Eight tip fittings stand in a row at 9 mm pitch in the foot of our pipette, and this part holds them there. The pitch has to match microplates within 0.1 mm. Each fitting has an 8-32 UNC shank 4 mm long and a 5.5 mm hexagon that bears from below. People lean on the pipette when loading tips, so the row takes 100 N upward.

Positions are from the first fitting, positive toward the heel. The housing leaves room from -9.3 to 106.6 mm, 8.2 mm wide and 4.15 mm high at the ends. Ledges above hold the part down to -3.5 mm at the toe and from 100.5 mm at the heel. Ribs can back it from above at 13.5, 40.5 and 58.5 mm, leaving the middle free for hoses. A moving ejector comb surrounds it, with walls 8.5 mm apart. Splashes of 70% ethanol occur. Plan for 3,000 a year.

A plain bar does this job: 8 x 4 mm aluminium 6061-T6, sawn to 115.6 mm. All eight holes are drilled and tapped in one jig, so the pitch comes from the jig and does not add up from hole to hole.

The worst place under load is the 27 mm between the ribs at 13.5 and 40.5 mm, which holds three fittings of 100 / 8 = 12.5 N each. The bending moment there is 18.75 x 13.5 - 12.5 x 9 = 141 N mm. A 4.17 mm hole leaves 3.83 mm of the width, or 10.2 mm³, so the stress is 14 MPa, far below what the alloy bears.

The 8 mm width passes between the comb's walls with 0.25 mm a side. The 4 mm thickness takes the whole shank, five turns of thread, and fits under the ledges with 0.15 mm of play. The bar runs on well past the last fitting only to reach the heel ledge, where 6 mm of it is held; at the toe it is 5.6 mm.

The part in FreeCAD (millimetres):

```python
"""Manifold. x runs from the toe of the foot toward the heel, with the first fitting at x = 11.5; z runs up from the bar's underside."""

import FreeCAD as App
import Part
from FreeCAD import Vector

CHANNELS, PITCH, FIRST = 8, 9, 11.5
SHANK_D = 4.17
MANIFOLD_FROM, MANIFOLD_TO, MANIFOLD_W, MANIFOLD_T = 2.4, 118, 8, 4
FITTING_X = [FIRST + PITCH * i for i in range(CHANNELS)]

manifold = Part.makeBox(MANIFOLD_TO - MANIFOLD_FROM, MANIFOLD_W, MANIFOLD_T,
                        Vector(MANIFOLD_FROM, -MANIFOLD_W / 2, 0))
holes = [Part.makeCylinder(SHANK_D / 2, MANIFOLD_T + 2, Vector(x, 0, -1)) for x in FITTING_X]
manifold = manifold.cut(holes)

result = manifold
Part.show(result)
```
